- Front housing of a robot's head, wrapped round the face unit.
- Datum: centre of the head, on the robot's vertical axis.
- Face pane: oval, 278 x 190.4 mm, front surface 107 mm ahead.
- Support: flat upright plate, front surface 23 mm ahead. Four M4 screws on a 212 x 56 mm pattern pass from it into pillars that carry the face. On the plate are two cable grommets with 42 mm rims, 58 mm to each side, and a screw head 9.5 mm across, 5 mm below centre.
- Rear cap: begins 33 mm ahead; 268.6 x 190.6 mm outside, 262.5 x 184.5 mm inside. The joint should look flush.
- Neck: 87 mm radius, its top 54 mm below centre.
- Two floor scanners: 84 mm to each side, 66 mm ahead, 77 mm below, looking 32° forward of straight down with a 45° field.
- 300 a year. No money for large moulds.

The shell is a deep oval tray, open at the face. At 300 a year and without a large mould, I vacuum form it in ABS and paint it. It narrows from 286 x 198 mm at the rim to 269 x 191 mm over 70 mm, which gives at least 2.8° of draft to release it.

The 3 mm back is clamped between support plate and pillars, so the face's four screws hold the shell too. Two 44 mm openings clear the grommet rims and a 12 mm hole clears the screw head.

Behind the main wall the outside steps in to 261 x 183 mm. The cap slides over this step with about 0.8 mm of play on each side, and its outside lies within 0.2 mm of the wall's. The formed wall slopes in at 45° from 37 to 33 mm ahead, and the cap's square edge stops at 33 mm, so the bare slope would leave an open groove 4 mm wide. I therefore bond an ABS strip onto the slope, round to the neck opening on both sides. Forming isn't accurate enough there, so strip and step are routed to size together: the strip to the cap's own 268.6 x 190.6 mm, with a square end 33.5 mm ahead. A gap of about 0.5 mm to the cap remains. The strip's front edge is filled and sanded before painting.

The neck opening leaves 1 mm all round. The scanners look through 32 mm holes, shifted 5 mm inward and forward, where their fields meet the skin farthest away.

CAD program (CadQuery, mm):

```python
"""Head shell."""

import math
import cadquery as cq

SIDES = (1, -1)  # the robot's left, then its right
CLEAR = {2.5: 2.9, 3: 3.4, 4: 4.5, 5: 5.5, 6: 6.6}  # clearance holes
WALL = 3
BODY_TOP = 846
NECK_R = 87
FACE_Y, HEAD_Z, HEAD_BACK = -107, 900, -23
HEAD_ROWS = [(FACE_Y, 286, 198, 92), (-37, 269, 191, 88), (-33, 261, 183, 84), (-26, 258.6, 180.6, 82.8), (HEAD_BACK, 252.6, 174.6, 79.8)]  # y, width, height, corner
CAP_Y, CAP_OVAL, CAP_GAP = -33, (268.6, 190.6, 87.8), 0.5  # the cap's front edge, its outside there, and the gap before it
NECK_HOLE_R, NECK_HOLE_TOP = NECK_R + 1, BODY_TOP + 1 - HEAD_Z
HEAD_PLATE_SCREWS = (750, 895)
HEAD_PILLARS = (212, 56)
HEAD_CABLE_X = 58
HEAD_WINDOW_D = 44
SCANNER_AT = (84, -66, -77)
SCANNER_TILT = 32
SCANNER_WINDOW, WINDOW_SHIFT = 32, 5  # each hole lies inward and forward of the line of sight, where the skin is farthest, and clears the whole 45 x 45 degree field


def shell_depth(d):
    """How deep a drill goes to clear a curved wall."""
    return max(12, 1.5 * d)


def oval_loft(rows):
    ovals = [
        cq.Sketch().rect(width, height).vertices().fillet(corner).moved(cq.Location((0, 0, -y)))
        for y, width, height, corner in rows
    ]
    return cq.Workplane("XZ").placeSketch(*ovals).loft(ruled=True)


def head_room(past=1):
    """The inside of the head shell, run out past its rim."""
    mitre = WALL * math.tan(math.radians(22.5))
    rim, step = HEAD_ROWS[:2]
    rows = [[a - (b - a) * past / (step[0] - rim[0]) for a, b in zip(rim, step)], *[(y - mitre, *oval) for y, *oval in HEAD_ROWS[1:-1]]]
    y, width, height, corner = HEAD_ROWS[-1]
    return oval_loft([(y, w - 2 * WALL, h - 2 * WALL, r - WALL) for y, w, h, r in rows] + [(y - WALL, width - 2 * mitre, height - 2 * mitre, corner - mitre)])


shell = (
    oval_loft(HEAD_ROWS)
    .union(oval_loft([(y, *CAP_OVAL) for y in (HEAD_ROWS[1][0] - 1, CAP_Y - CAP_GAP)]))  # the strip bonded onto the slope, flush with the cap; drawn from 1 mm inside the wall
    .cut(head_room())
    .cut(cq.Workplane("XY", origin=(0, 0, NECK_HOLE_TOP)).circle(NECK_HOLE_R).extrude(-60))
)

# holes through the back
back = cq.Workplane("XZ", origin=(0, HEAD_BACK + 1, 0))
shell = (
    shell
    .cut(back.rarray(*HEAD_PILLARS, 2, 2).circle(CLEAR[4] / 2).extrude(shell_depth(CLEAR[4])))
    .cut(back.pushPoints([(side * HEAD_CABLE_X, 0) for side in SIDES]).circle(HEAD_WINDOW_D / 2).extrude(shell_depth(HEAD_WINDOW_D)))
    .cut(back.pushPoints([(0, HEAD_PLATE_SCREWS[1] - HEAD_Z)]).circle(12 / 2).extrude(shell_depth(12)))
)

# scanner windows
for side in SIDES:
    scanner = cq.Location((side * SCANNER_AT[0], *SCANNER_AT[1:]), (1, 0, 0), 180 - SCANNER_TILT)  # z is the line of sight
    window = scanner * cq.Location((-side * WINDOW_SHIFT, WINDOW_SHIFT, 42))
    shell = shell.cut(cq.Workplane(cq.Plane(window)).circle(SCANNER_WINDOW / 2).extrude(-shell_depth(SCANNER_WINDOW)))

result = shell
```
